- One of a pair that grips a flat cotton wick, 1.5 to 1.8 mm thick, and moves it up or down in a lantern burner.
- Datum: the shaft's axis.
- Shaft: 2.8 mm wire with two opposite keys, 4 mm across and 0.8 mm thick. The wheel is pushed on along it, and the keys are then widened on both sides to hold it.
- Wick: its middle plane runs 4.4 mm from the axis. A fixed pad behind it stands 5.0 mm from the axis.
- The wheel reaches the wick through a window 1.2 mm wide.
- A cover lies 4.85 mm above the axis.
- One turn should move the wick 15 to 30 mm.
- A stuck wick loads each wheel with 0.06 N m. The cotton must not be cut.
- Soaked in paraffin.
- 400,000 a year, two per burner.

This is a flat star, so a progressive die makes it complete from 0.6 mm steel strip. That thickness leaves 0.3 mm on each side in the window.

- The tips run on an 8.7 mm circle. They come within 0.66 mm of the pad, so even a 1.5 mm wick is squeezed, and they clear the cover by 0.5 mm.
- At the face of a 1.8 mm wick the working radius is 4.4 - 0.9 = 3.5 mm, or 22 mm a turn.
- Fourteen teeth, about 0.8 mm deep, are rounded to 0.3 mm at tip and root. With tumbling after the die, they press into the weave instead of cutting it.
- The 2.9 mm bore slips over the wire, and two notches fit its keys. At 0.06 N m each key pushes with 60 / (2 × 1.73) = 17 N, about 50 MPa on the notch.
- Zinc plating follows tumbling.

The part in CadQuery (millimetres):

```python
"""Feed wheel."""

from math import cos, radians, sin
import cadquery as cq

KEY_SPAN = 4
KEY_T = 0.8
WHEEL_D, WHEEL_ROOT_D, WHEEL_T, TEETH, TOOTH_R = 8.7, 7, 0.6, 14, 0.3
WHEEL_BORE = 2.9


def polar(r, angle):
    return r * cos(radians(angle)), r * sin(radians(angle))


def tooth_corners():
    """Tips and roots of the star, before they are rounded."""
    radii = (WHEEL_D / 2 + TOOTH_R, WHEEL_ROOT_D / 2 - TOOTH_R / 3)
    return [polar(radii[k % 2], 180 * k / TEETH) for k in range(2 * TEETH)]


corners = tooth_corners()
star = (
    cq.Sketch()
    .polygon(corners + corners[:1])
    .vertices()
    .fillet(TOOTH_R)
    .reset()
    .circle(WHEEL_BORE / 2, mode="s")
    .slot(KEY_SPAN - KEY_T, KEY_T, mode="s")
)

result = cq.Workplane("XY").placeSketch(star).extrude(WHEEL_T / 2, both=True)
```
